A cabinet 800 mm wide stands over the back of a welding bench. We need the part that holds it up at each side and closes that side. Heights are from the worktop.

- Below, it stands on a steel foot plate, 42 x 248 mm, whose top is at 4 mm. Two bolts go down through the plate, 20 mm in from the cabinet's outer face and 168 mm apart; they are tightened from the inner side.
- The cabinet's floor is at 200 mm and its roof at 460 mm. Both reach across to this part, as do two beams on the floor.
- Front panel and rear cover lie against it, 248 mm apart. Each is held by M5 screws at 222 and 436 mm, 12.5 mm in from the outer face, and comes off for service.

Packs slide in below the cabinet, so nothing may cross that space. Each side carries about 220 N, and people may push the cabinet's top with 100 N from any direction. Quantity: 600 a year.

Post and side wall can be one piece here, because both lie in the same plane. The upright is a channel of 1.5 mm DC01 sheet, laser-cut and folded twice, 248 mm wide and 456 mm high, from the foot plate to the roof.

Weight is no problem for it, but a sideways push is. Between foot and cabinet floor, 196 mm stand without a brace. A flat sheet has a second moment of area of 248 x 1.5³ / 12 = 70 mm⁴ in that direction; the two 25 mm flanges raise it to about 12,500 mm⁴.

The flanges are also the seats for front panel and rear cover. M5 would find less than two threads in 1.5 mm sheet, so each flange has two 6.4 mm holes for clinch nuts. The channel opens inward, which leaves the foot bolts within reach.

Both flanges have the same holes, so one part turned round serves left and right. It is welded to foot, floor, roof and beams, and powder coated with the nut threads masked.

CAD program (build123d, mm):

```python
"""Upright. A channel, open inward, that carries the cabinet and is its side wall.
z = 0 is the top of the foot plate, 4 mm above the worktop."""

from build123d import *

UP, DOWN, FRONT, BACK, LEFT, RIGHT = (0, 0, 1), (0, 0, -1), (0, -1, 0), (0, 1, 0), (-1, 0, 0), (1, 0, 0)
DEPTH = 600
WORK_Z = 840
SHEET = 1.5  # every bend has an inner radius of one thickness
PANEL_Y, CABINET_Z, CABINET_H = 350, 1040, 260
PANEL_T = 2
SHELL_Y = PANEL_Y + PANEL_T
SHELL_D = DEPTH - SHELL_Y
UPRIGHT_FLANGE = 25
UPRIGHT_FOOT_T = 4
UPRIGHT_Z = WORK_Z + UPRIGHT_FOOT_T
FLANGE_SCREW_HS = (22, 236)
CLINCH = {4: (5.4, 7.9), 5: (6.4, 8.7)}  # hole, body
SINKING = (Align.CENTER, Align.CENTER, Align.MAX)
ACROSS = {UP: RIGHT, DOWN: RIGHT, FRONT: RIGHT, BACK: LEFT, RIGHT: BACK, LEFT: FRONT}


def at(x, y, z, way=UP, turn=0):
    """A place whose z axis points along way. On upright faces its y axis points up."""
    return Plane((x, y, z), ACROSS[way], way).location * Rot(0, 0, turn)


def drill(places, d, depth):
    with Locations(*places):
        Cylinder(d / 2, depth, align=SINKING, mode=Mode.SUBTRACT)


def folded(points, t, plane=Plane.XY):
    """The section of a folded sheet. The points run anticlockwise along its outside."""
    outer = [Vector(p) for p in points]
    normals = [Vector(0, 0, 1).cross(b - a).normalized() for a, b in zip(outer, outer[1:])]
    inner = [p + (a + b) * (t / (1 + a.dot(b))) for p, a, b in zip(outer, normals[:1] + normals, normals + normals[-1:])]
    with BuildSketch(plane) as sketch:
        Polygon(*outer, *reversed(inner), align=None)
        for corners, radius in ((outer, 2 * t), (inner, t)):
            fillet([sketch.vertices().sort_by_distance(corner)[0] for corner in corners[1:-1]], radius)
    return sketch.sketch


half = SHELL_D / 2
with BuildPart() as upright:
    extrude(folded([(UPRIGHT_FLANGE, half), (0, half), (0, -half), (UPRIGHT_FLANGE, -half)], SHEET), CABINET_Z + CABINET_H - UPRIGHT_Z, dir=UP)
    drill([at(UPRIGHT_FLANGE / 2, -half, CABINET_Z + h - UPRIGHT_Z, FRONT) for h in FLANGE_SCREW_HS], CLINCH[5][0], SHELL_D)

result = upright.part
```
